Small cover for a screw recess in the soft sole of a pool cleaner. It keeps grit out of the screw's head and must not scratch the liner.

The recess is a 12 mm bore in a flexible material, open at the floor. Measured up from the floor, it has a groove 0.3 mm deep at 2.8 mm, and narrows to 11.5 mm at 4.4 mm. The screw's head begins at about 8 mm. The outer face should sit 0.8 mm above the floor.

It sees chlorinated water, suction pulses and sliding over folds. Owners must find it at a glance, take it out with a flat screwdriver and press it back by thumb, many times. Each cleaner has four, so 120,000 a year.

At 120,000 a year and with no load but a little suction, this should be a plain moulding with as little material as possible. LDPE is soft enough for the liner and for a thumb fit, and red makes it easy to find.

It is a shallow cup, 3.6 mm high, with walls and floor of 1.1 mm. The closed face looks at the floor and the hollow at the screw. The outside is 12.24 mm, 2 % over the bore, so the soft sole grips it all round. A ring 0.3 mm high, 2 mm above the closed face, drops into the groove and locks it. The upper edge is tapered to start it in the bore. There is no slot to fill with grit: a flat blade pushed in beside the plug prises it out, because the sole gives way.

The two-plate mould parts on the ring, which therefore needs no slide.

The part in CadQuery (millimetres):

```python
"""Plug. 2 % over its seat, with a ring that locks in the soft sole; a flat blade pushed in beside it prises it out.
z = 0 is the closed face, 0.8 mm above the floor; z runs up toward the screw."""

import cadquery as cq

LEAD_IN = 0.6
PLUG_D = 12
PLUG_HEIGHT = 3.6
PLUG_WALL = 1.1
PLUG_RING_Z, PLUG_RING = 2, 0.3


def turned(*points):
    """A solid of revolution about z, from its (radius, z) corners."""
    return cq.Workplane("XZ").polyline(points).close().revolve(360, (0, 0), (0, 1))


def plug_ring(r, z):
    return [(r, z - 2 * PLUG_RING), (r + PLUG_RING, z), (r, z + 2 * PLUG_RING)]


r = PLUG_D / 2 + 0.12
result = turned((0, 0), (r, 0), *plug_ring(r, PLUG_RING_Z), (r, PLUG_HEIGHT - LEAD_IN), (r - 0.4, PLUG_HEIGHT), (r - PLUG_WALL, PLUG_HEIGHT),
                (r - PLUG_WALL - 0.1, PLUG_WALL), (0, PLUG_WALL))
```
